The ram of a hydraulic punch press needs a plain bearing at the lower end of its cylinder, one per press and 40 a year. The ram is hard-chromed, 89.9 mm in diameter, and moves 40 mm at up to 250 mm/s, several times a second. The housing has a bore of 105 mm, 120 mm deep, open at the bottom. From that lower face, a grease passage of 4 mm enters the housing's bore at 60 mm, and a bought wiper, 98 mm across and 6 mm high, must sit 4 mm up. Side thrust on the striker puts up to 8 kN on the bearing. Metal dust comes from below.

Short, fast strokes under grease suit tin bronze, so I turn the bush from CuSn12 tube. It fills the housing's 120 mm. With the grooves and the lip below the wiper taken off, about 101 mm bears, and 8 kN over 90 x 101 mm is about 0.88 MPa, which is low.

It is pressed in with 0.07 mm of interference. That closes the bore by about 0.06 mm, so I bore it to 90.06 mm and it ends at 90, with 0.1 mm of play on the ram. The leading edge is eased to start it straight.

Grease arrives at mid-length. A groove 8 mm wide and 2 mm deep runs round the outside, so the bush may be pressed in at any angle. A 4 mm hole leads to a like groove in the bore; 3.5 mm of wall is left between them. The wiper's groove is cut in the same piece, which saves a separate retainer. With the bearing's bore, the 4 mm lip below the wiper would clear the ram by only 0.05 mm a side, and dust would be ground between bronze and chrome before the wiper could take it off. So I bore that lip out to 93 mm: it clears the ram by 1.55 mm a side and still holds the wiper by 2.5 mm all round.

CAD program (build123d, mm):

```python
"""Ram bush, upright as fitted. z is the height above the floor: the housing's lower face lies at BARREL_Z."""

import math
from build123d import *

UP = (0, 0, 1)
RIGHT = (1, 0, 0)
FAR = (0, 1, 0)
RAM_ROD = 90
BARREL_Z = 1330
RAM_GREASE_Z = 1390


def about(middle, size):
    return middle - size / 2, middle + size / 2


ADD = Mode.ADD
CUT = Mode.SUBTRACT
WAYS = {"X": RIGHT, "Y": FAR, "Z": UP}


def section_plane(axis, at):
    """Sections along X are drawn in (y, z), along Y in (x, z), along Z in (x, y)."""
    return {"X": Plane.YZ.offset(at), "Y": Plane.XZ.offset(-at), "Z": Plane.XY.offset(at)}[axis]


def outline(points, plane=Plane.XY):
    """A polygon; a third number rounds that corner, or chamfers it if it is negative."""
    with BuildSketch(plane) as s:
        Polygon(*[q[:2] for q in points], align=None)
        for u, v, r in (q for q in points if len(q) == 3 and q[2]):
            (fillet if r > 0 else chamfer)(s.vertices().sort_by_distance((u, v, 0))[0], abs(r))
    return s.sketch


def rectangle(u, v, r=0):
    return [(u[0], v[0], r), (u[1], v[0], r), (u[1], v[1], r), (u[0], v[1], r)]


def rod(d, axis, span, *centres, mode=ADD):
    """Round bosses or bores along an axis."""
    with BuildSketch(section_plane(axis, min(span))) as s:
        with Locations(*(centres or [(0, 0)])):
            Circle(d / 2)
    extrude(s.sketch, abs(span[1] - span[0]), dir=WAYS[axis], mode=mode)


def turned(points, mode=ADD):
    """A profile of (diameter, z) revolved about z."""
    revolve(outline([(q[0] / 2, *q[1:]) for q in points], Plane.XZ), Axis.Z, mode=mode)


def groove(diameters, z):
    turned(rectangle(diameters, z), CUT)


def lead_in(d, z, way):
    """Two points of a profile: a diameter d that starts at z and runs toward way, eased by 15 degrees."""
    return (d - 0.8, z), (d, z + 1.5 * way)


def bush(bore, outside, z):
    """A bronze bush that is pressed in with its end z[0] first."""
    way, bore = math.copysign(1, z[1] - z[0]), eased(bore, outside)
    with BuildPart() as p:
        turned([(bore, z[0], -0.5), *lead_in(outside + tight(outside), z[0], way), (outside + tight(outside), z[1]), (bore, z[1], -0.5)])
    return p.part


def tight(d):
    """The interference of a pressed diameter."""
    return 0.04 if d < 50 else 0.05 if d < 100 else 0.07


def eased(bore, outside):
    """The bore of a bush as it is made: pressing the bush in closes it to size."""
    return bore + round(tight(outside) * bore / outside, 2)


ROD_BUSH_Z = (BARREL_Z, 1450)
WIPER_Z = (BARREL_Z + 4, BARREL_Z + 10)
ROD_BUSH_D = 105
WIPER_D = 98
WIPER_LIP_D = 93  # clear of the ram, so that dust meets the wiper before the bronze
GREASE_BORE = 4
GREASE_GROOVE = (2, 8)

depth, z = GREASE_GROOVE[0], about(RAM_GREASE_Z, GREASE_GROOVE[1])
with BuildPart() as p:
    add(bush(RAM_ROD, ROD_BUSH_D, ROD_BUSH_Z[::-1]))
    groove((RAM_ROD - 1, WIPER_D), WIPER_Z)
    rod(WIPER_LIP_D, "Z", (BARREL_Z, WIPER_Z[0]), mode=CUT)
    for d in (RAM_ROD, ROD_BUSH_D):
        groove(about(d, 4 * depth), z)
    rod(GREASE_BORE, "X", (-ROD_BUSH_D, 0), (0, RAM_GREASE_Z), mode=CUT)

result = p.part
```
